Three small holders, 2,400 a year, fix the ring-shaped housing of a motor's angle sensor to a wall, yet let it be turned by hand for setting before they are tightened. With the wall's face as z = 0, the sensor is 52.37 mm across and has a groove round it from z = 2.5 to 7.5 with a root diameter of 50 mm, and the wall has M3 threads on a 60 mm circle, 120° apart. The load is only the sensor's 125 g under vibration, but its seat must not be strained.

A round holder needs no lining up, so the clamp is turned and drilled from free-cutting steel bar in one setting, then plated.

It has a foot and a lip. The foot, 7 mm across, stands on the wall and clears the sensor by 0.3 mm. The lip, 9.6 mm across and 2 mm thick, reaches 1 mm into the groove and stops 0.2 mm short of its root, so it presses along the axis only and puts no side force on the sensor.

The foot is 2.3 mm high, while the groove's flank lies at 2.5. The lip therefore touches first, and the clamp rocks onto the far edge of its foot as the screw is tightened; a foot of full height could leave the sensor loose. With the screw slack, the groove slides under all three lips for setting. The 3.4 mm hole gives the M3 screw room for the tilt.

The part in CadQuery (millimetres):

```python
"""Resolver clamp."""

import cadquery as cq

EDGE = 0.3  # broken edge
CLEARANCE = {3: 3.4, 4: 4.5, 5: 5.5}
RESOLVER_GROOVE = (4.5, 5, 50)  # from the mounting end, width, root
RESOLVER_SINK = 2
CLAMP_D = 7
CLAMP_LIP_D = 9.6
CLAMP_LIP_T = 2
CLAMP_H = RESOLVER_GROOVE[0] - RESOLVER_SINK - 0.2  # short, so that the lip bears first and the clamp rocks onto its heel

clamp = (
    cq.Workplane("XY")
    .circle(CLAMP_D / 2)
    .extrude(CLAMP_H)
    .faces("<Z")
    .edges()
    .chamfer(EDGE)
    .union(cq.Workplane("XY", origin=(0, 0, CLAMP_H)).circle(CLAMP_LIP_D / 2).extrude(CLAMP_LIP_T))
    .cut(cq.Workplane("XY").circle(CLEARANCE[3] / 2).extrude(CLAMP_H + CLAMP_LIP_T))
)

result = clamp
```
